Pilots tell which way a small quadcopter is facing by a light under each arm, and this piece closes the opening, passes the light and holds the lamp, 240,000 times a year. The opening, 7.8 × 6.8 mm with 1 mm corners and centred 64.4 mm out along the arm from the body's middle, goes through the arm's curved lower skin, which is 0.95 mm thick and lies about 8.2 mm below the body's seam; the lamp is a 3 mm LED, pointing down, whose 3.8 mm collar must sit 0.5 mm below the seam. It is fitted from inside the open shell, and has to stand damp grass and knocks.

Since it goes in from inside, a flange 0.8 mm wider than the opening all round lies against the skin's inner face. It stops the lens from falling out and gives the glue an area to hold. The window itself is 0.1 mm smaller than the opening on each side, and its outer face follows the arm's curve, so the skin runs on smoothly apart from a 3.6 mm eye that stands 0.3 mm proud under the lamp.

An upright socket, 5.2 mm across with a 3.1 mm bore, rises to 0.5 mm below the seam. The LED drops in until its collar rests on the rim, which sets its height without a separate holder. The bore is 0.1 mm wider than the LED and doesn't grip it, so a drop of glue keeps it from lifting out.

Clear polycarbonate stands knocks better than acrylic. It is moulded, parted round the flange's edge and fed there, so the gate mark is hidden inside the arm.

CAD program (CadQuery, mm):

```python
"""Lamp lens."""

import math
import cadquery as cq

SPAN = 138  # between neighbouring rotors
ARM = SPAN / math.sqrt(2)
SHELL_WALL = 0.95
BORE_DRAFT = 0.6
RIM = [(22.1, 22.1, 0), (26.7, 18.6, 6), (32, 15.7, 18), (38, 13.6, 29), (44.5, 12.1, 39), (51, 10.8, 48), (58, 9.7, 56.5),
       (65, 8.7, 64.5), (72, 8.1, 72), (78.5, 9.3, 79.5), (85, 12.3, 86.5), (91.3, 14.7, 92.3), (ARM, 15.5, ARM)]
BELLY = ((24, 0.8, 0.12, 0), (24, 0.79, 0.13, 0), (23.4, 0.75, 0.18, 0), (21.2, 0.68, 0.25, 0), (17.6, 0.62, 0.3, 0),
         (13.8, 0.6, 0.3, 0), (10.6, 0.6, 0.3, 0), (8.2, 0.62, 0.25, 0), (6.2, 0.66, 0.2, 0), (4.4, 0.74, 0.1, 0),
         (3.5, 0.82, 0.06, 0), (3.3, 0.85, 0.05, 0), (3.3, 0.85, 0.05, 0))
LENS_AT, LENS_L, LENS_W, LENS_FLANGE, LAMP_D, LAMP_SEAT = 64.4, 7.8, 6.8, 0.8, 3, -0.5
LENS_EYE, LENS_EYE_H = 3.6, 0.3


def lean(height, angle):
    return abs(height) * math.tan(math.radians(angle))


def post(d, tip, root, draft=BORE_DRAFT, at=(0, 0)):
    """An upright post or core pin, d across at its tip and wider toward its root."""
    plane = cq.Plane(origin=(*at, tip), xDir=(0.94, 0.34, 0), normal=(0, 0, root - tip))
    if not draft:
        solid = cq.Solid.makeCylinder(d / 2, abs(root - tip))
    else:
        solid = cq.Solid.makeCone(d / 2, d / 2 + lean(root - tip, draft), abs(root - tip))
    return cq.Workplane(obj=solid.moved(plane.location))


def smooth(rows, steps, before=None, after=None):
    """Rows at finer steps, on a fair curve through the given ones. before, after: the mirror of a row beyond an end."""
    def ends(p):
        straight = lambda a, b: [2 * u - v for u, v in zip(a, b)]
        return [before(p[1]) if before else straight(p[0], p[1]), *p, after(p[-2]) if after else straight(p[-1], p[-2])]

    poles = rows
    for _ in range(50):
        wide = ends(poles)
        poles = [[b + r - (a + 4 * b + c) / 6 for r, a, b, c in zip(row, *wide[k:k + 3])] for k, row in enumerate(rows)]
    wide, fine = ends(poles), []
    for i in range((len(rows) - 1) * steps + 1):
        k = min(i // steps, len(rows) - 2)
        t = i / steps - k
        weights = ((1 - t) ** 3, 3 * t ** 3 - 6 * t * t + 4, -3 * t ** 3 + 3 * t * t + 3 * t + 1, t ** 3)
        fine.append([sum(w * v for w, v in zip(weights, column)) / 6 for column in zip(*wide[k:k + 4])])
    return fine


def stations(form):
    rows = [(*place, *rib) for place, rib in zip(RIM, form)]
    return smooth(rows, 3, lambda r: (r[1], r[0], *r[2:]), lambda r: (2 * ARM - r[0], r[1], 2 * ARM - r[2], *r[3:]))


def rim(inset):
    """Points on one side of an arm at the seam, so far inside the skin."""
    points = [cq.Vector(*row[:2]) for row in stations(BELLY)]
    ways = [cq.Vector(1, -1), *(b - a for a, b in zip(points, points[2:])), cq.Vector(1, 0)]
    return [p + cq.Vector(w.y, -w.x).normalized() * inset for p, w in zip(points, ways)]


def arm_skin(wall):
    """The solid of one arm along x below the seam, so far inside the skin."""
    ribs, down = [], cq.Vector(0, 0, -1)
    for edge, (_, _, ridge, high, upright, full, fall) in zip(rim(wall), stations(BELLY)):
        foot = cq.Vector(ridge, 0)
        across, high = foot - edge, high - wall
        shoulder = edge + (across.normalized() * lean(1, 2) + down) * (upright * high)
        keel = foot + down * high
        ribs.append(cq.Wire.assembleEdges([
            cq.Edge.makeBezier([edge, shoulder, edge + across * full + down * (high - fall), keel]),
            cq.Edge.makeLine(keel, foot),
            cq.Edge.makeLine(foot, edge),
        ]))

    # one side of the arm, open at the middle, and its mirror image
    half = [f for f in cq.Solid.makeLoft(ribs).Faces() if abs(f.Center().y) > 1e-3]
    shell = cq.Shell.makeShell(half + [f.mirror("XZ") for f in half])
    return cq.Workplane(obj=cq.Solid.makeSolid(shell))


def lens_window(grow, bottom, top):
    return (
        cq.Workplane("XY", origin=(LENS_AT, 0, bottom))
        .rect(LENS_L + 2 * grow, LENS_W + 2 * grow)
        .extrude(top - bottom)
        .edges("|Z")
        .fillet(1 + grow)
    )


lens = (
    arm_skin(0).intersect(lens_window(-0.1, -12, -2))
    .union(arm_skin(SHELL_WALL + 0.04).intersect(lens_window(LENS_FLANGE, -12, -2)))  # flange
    .union(arm_skin(-LENS_EYE_H).intersect(post(LENS_EYE, -12, -2, 0, (LENS_AT, 0))))
    .cut(arm_skin(SHELL_WALL + 1))
    .union(post(LAMP_D + 2.2, LAMP_SEAT, -7, at=(LENS_AT, 0)))  # lamp socket
    .cut(post(LAMP_D + 0.1, -5.6, LAMP_SEAT, 0, (LENS_AT, 0)))
)

result = lens
```
